A camera head can be rolled by hand to level the picture. Its nylon fork turns about a fixed M6 screw in the end of an aluminium arm. Turning the fork must never loosen that screw, nor change the friction that holds the camera. A part between screw and fork has to see to both.

- The fork is 20 mm thick with a 12.3 mm bore. Its rear lies on the arm's end. The arm is a 25.4 mm T-slot profile of aluminium 6063-T6, whose slots reach to 4.5 mm from the screw's axis and take about 31 mm² from a 12 mm circle round it.
- In its front is a recess 0.5 mm deep for a disc spring, 25 mm outside and 12.2 mm inside. The spring is 1.6 mm high when free and gives the wanted 580 N at 1.0 mm.
- A flat washer with a 6.6 mm hole covers the spring, under the screw's head.
- The tightened screw pulls with about 4 kN.
- Aimed by hand before each event, for years.
- 10 a year.

If the screw clamps a rigid sleeve against the arm, the fork is left free to turn and only the spring presses on it. The length then sets the friction: 20 - 0.5 + 1.0 = 20.5 mm. The spring is squeezed by just 0.6 mm, so 0.1 mm of error in length is a sixth of its stroke. Both ends are therefore faced on the lathe.

The outside is 12 mm, which passes the spring with 0.2 mm of play and gives the nylon 0.3 mm to turn in. The bore is 6.4 mm for the M6 screw. The outer edge at the washer's end has a 0.3 mm chamfer, which leads the disc spring onto the sleeve.

At that end 70 mm² remain, so 4 kN makes 57 MPa. The other end presses harder: of its 81 mm² the arm's slots leave 50 mm² in touch, which makes 80 MPa. The arm's 6063-T6 yields at about 170 MPa or more, so it holds too. I choose stainless 303: it turns easily, doesn't rust in a joint that is never oiled, and gives the nylon a harder surface to rub on than aluminium would.

The model, in FreeCAD:

```python
"""Roll sleeve."""

import FreeCAD as App
import Part
from FreeCAD import Vector

EDGE_BREAK = 0.3
FORK_T = 20
ROLL_SLEEVE_D = 12
ROLL_SLEEVE_BORE = 6.4
DISC_SPRING_H = 1
DISC_SPRING_SUNK = 0.5
ROLL_SLEEVE_L = FORK_T - DISC_SPRING_SUNK + DISC_SPRING_H
outside = ROLL_SLEEVE_D
bore = ROLL_SLEEVE_BORE
length = ROLL_SLEEVE_L

piece = Part.makeCylinder(outside / 2, length)
top_edges = [e for e in piece.Edges if abs(e.CenterOfMass.z - length) < 1e-4]
piece = piece.makeChamfer(EDGE_BREAK, top_edges)
piece = piece.cut(Part.makeCylinder(bore / 2, length + 2, Vector(0, 0, -1)))

result = piece
Part.show(result)
```
